Inside a toy gearbox, one piece must hold the motor, guide a slider and carry a small contact board. The datum is the motor's axis at its mounting face, with x across, y to the rear and z up. The 28 g motor hangs below, with a 6.2 mm boss and two M2 threads 16 mm apart along x. Side plates, 0.8 mm thick and free to be pierced, have their inner faces at x = -25 and 17 mm. A slider of 0.8 × 6 mm runs along y at x = -12, z = 8 mm. Its yoke, 23 mm high about the same z, comes back to y = -10.3 mm at work and to y = -8.1 mm in assembly. The board needs two 3 mm rivets at x = -4 and 3, y = 8.7 mm, with its underside at z = 30.8 mm. Under it stand the 4.4 mm tails of two live contact rivets, at x = -20 and -12 mm on the same y. A gear 24.7 mm across turns about y = -7, z = 28 mm, between x = 10.7 and 11.5 mm. The rear limit is y = 17 mm. Dry rooms; 50,000 a year.

The three jobs lie at three heights, and one folded strip reaches them all: a shelf for the motor, an upright rear wall with the slider's guide, and a ledge on top for the board. Their places then depend on one press tool, not on how separate brackets are fitted.

The strip is 0.8 mm steel, 42 mm wide between the side plates. Four tabs, two on the shelf and two on the wall, go through the plates and tie them together. The shelf has a 6.3 mm hole that centres the motor's boss, and two of 2.2 mm for its screws. A slot of 1.0 × 6.2 mm in the wall leaves the slider 0.1 mm on each side.

Ledge and upper wall are cut back to 16.4 mm of width. At full width the ledge would reach 1.2 mm into the gear; now it ends 3 mm beside it. On the other side a full-width ledge would bridge the two live rivets; now it ends 1.1 mm from the nearer one. The wall's rear face is at y = 13.9 mm, inside the limit. The strip's two bends have a radius of 0.8 mm. It is zinc plated with its tabs still straight; they are folded in assembly, with a radius of 0.1 mm.

The model, in build123d:

```python
"""Motor bracket. Shelf for the motor, rear guide of the slider, and a ledge for the contact board.

The brief's datum lies at x = 4, y = -26.9, z = 35 here; the axes point the same way.
The tabs are drawn folded, as in the gearbox; they leave the press straight.
"""

import math
from build123d import *

T = 0.3
PLATE = 0.8  # gearbox steel
FIBRE = 1.0  # vulcanised fibre
TAB_W, TAB_REACH, TAB_R = 3.0, 2.4, 0.1
TAB_POINT = 0.7
RIVET_HOLE = 3.1
MID = -2  # the gearbox's middle, in x from the toy's
MODULE = 0.5
SMALL_TEETH = 8
LARGE_TEETH = 12
WHEEL_TEETH = 48
FRAME_IN = 21
FRAME_BACK = -13
SHELF_FRONT = -36.3


def polar(centre, radius, angle):
    return (centre[0] + radius * math.cos(math.radians(angle)), centre[1] + radius * math.sin(math.radians(angle)))


SLOW = (-48.5, 43)
IDLER = polar(SLOW, MODULE * (LARGE_TEETH + WHEEL_TEETH) / 2, IDLER_WAY := 88)
FAST = polar(IDLER, MODULE * (LARGE_TEETH + WHEEL_TEETH) / 2, FAST_WAY := 20)
CROWN = polar(FAST, MODULE * (SMALL_TEETH + WHEEL_TEETH) / 2, CROWN_WAY := -60)
MOTOR_X = 4
SHELF_Z = 35
MOTOR_SCREWS = 16
MOTOR_BOSS = 6.2
NECK_ARM = 10
SLIDER_H = 6
SLIDER_X = -NECK_ARM - MID
FLASHER_R = 3.5
FLASHER_THROW = 1
BLADE_Y = -18.2
BLADE_PRESS = 0.8
BLADE_Z = FAST[1] + FLASHER_R + FLASHER_THROW - BLADE_PRESS
FLANGE_RIVETS = (0, 7)
X, Y, Z = Vector(1, 0, 0), Vector(0, 1, 0), Vector(0, 0, 1)
BRACKET_TABS = [site for s in (-1, 1) for site in (((s * FRAME_IN, -31, SHELF_Z + PLATE / 2), s * X, -Z), ((s * FRAME_IN, FRAME_BACK - PLATE / 2, 52), s * X, -Y))]


def block(x0, x1, y0, y1, z0, z1):
    return Solid.make_box(x1 - x0, y1 - y0, z1 - z0, Plane((x0, y0, z0)))


def across(x):
    """A plane square to x, for sketches in (y, z)."""
    return Plane.YZ.offset(x)


def bent(points, radius, t=T):
    """Section of a strip whose middle line runs through points; radius is inside each bend."""
    points = [Vector(*p) for p in points]
    ways = [(b - a).normalized() for a, b in zip(points, points[1:])]
    left = [Vector(-w.Y, w.X) for w in ways]
    radii = radius if isinstance(radius, list) else [radius] * len(points)
    edges = [Edge.make_line(p + n * t / 2, p - n * t / 2) for p, n in ((points[0], left[0]), (points[-1], left[-1]))]
    for side in (t / 2, -t / 2):
        last = points[0] + left[0] * side
        for k in range(1, len(points) - 1):
            back = (radii[k - 1] + t / 2) * math.tan(math.radians(ways[k - 1].get_angle(ways[k])) / 2)
            start, end = points[k] - ways[k - 1] * back + left[k - 1] * side, points[k] + ways[k] * back + left[k] * side
            if (start - last).length > 1e-6:
                edges.append(Edge.make_line(last, start))
            edges.append(Edge.make_tangent_arc(start, ways[k - 1], end))
            last = end
        edges.append(Edge.make_line(last, points[-1] + left[-1] * side))
    return Face(Wire(edges))


def rounded(points):
    """A face through corners (u, v, radius)."""
    face = Face(Wire.make_polygon([p[:2] for p in points]))
    for u, v, *radius in points:
        if radius and radius[0] > 0:
            face = face.fillet_2d(radius[0], [min(face.vertices(), key=lambda c: math.hypot(c.X - u, c.Y - v))])
    return face if face.normal_at().Z > 0 else -face


def swept(section, site, width):
    """A section drawn in (way, fold) at a site, given its width."""
    at, way, fold = site
    plane = Plane(at, x_dir=way, z_dir=way.cross(fold))
    return Solid.extrude(plane.offset(-width / 2) * section, plane.z_dir * width)


def flange(site, run, reach, width, t=T, radius=T):
    """An edge flange: run along the sheet to its middle plane, then reach square to it."""
    return swept(bent([(0, 0), (run, 0), (run, reach)], radius, t), site, width)


def tab(site, folded, through=T, t=T, width=TAB_W, reach=TAB_REACH, point=0.0):
    """A tab that passes through a sheet and is folded flat behind it; point takes the corners off its tip."""
    at, way, fold = site
    run = through + t / 2
    length = run + reach - (2 - math.pi / 2) * (TAB_R + t / 2)
    strip = flange(site, run, reach, width, t, TAB_R) if folded else swept(bent([(0, 0), (length, 0)], 0, t), site, width)
    if not point:
        return strip
    tip, along = (Vector(at) + way * run + fold * reach, fold) if folded else (Vector(at) + way * length, way)
    corners = [rounded([(-2 * point, s * (width / 2 + point)), (point, s * (width / 2 + point)), (point, s * (width / 2 - 2 * point))]) for s in (-1, 1)]
    return strip.cut(*(swept(corner, (tip, along, way.cross(fold)), 1.2 * t) for corner in corners))


folded = True

y, top = FRAME_BACK - PLATE / 2, BLADE_Z - FIBRE - PLATE / 2
with BuildPart() as bracket:
    with BuildSketch(across(0)):
        add(bent([(SHELF_FRONT, SHELF_Z + PLATE / 2), (y, SHELF_Z + PLATE / 2), (y, top), (BLADE_Y - 4.7, top)], PLATE, PLATE))
    extrude(amount=FRAME_IN, both=True)
    add([block(-30, FLANGE_RIVETS[0] - 4.7, -30, 0, 57, 70), block(FLANGE_RIVETS[1] + 4.7, 30, -30, 0, 57, 70)], mode=Mode.SUBTRACT)
    with Locations((SLIDER_X, SHELF_FRONT, SHELF_Z)):  # the slider's yoke is drawn back into this notch in assembly
        Box(3, 4, 4, mode=Mode.SUBTRACT)
    with BuildSketch(Plane((MOTOR_X, CROWN[0], SHELF_Z))):
        Circle(MOTOR_BOSS / 2 + 0.05)
        with GridLocations(MOTOR_SCREWS, 0, 2, 1):
            Circle(1.1)
    extrude(amount=PLATE, mode=Mode.SUBTRACT)
    with Locations([(x, BLADE_Y, top) for x in FLANGE_RIVETS]):
        Cylinder(RIVET_HOLE / 2, 2, mode=Mode.SUBTRACT)
    with Locations((SLIDER_X, y, SLOW[1])):
        Box(PLATE + 0.2, 2, SLIDER_H + 0.2, mode=Mode.SUBTRACT)
    add([tab(site, folded, PLATE, PLATE, reach=2.6, point=TAB_POINT) for site in BRACKET_TABS])

result = bracket.part
```
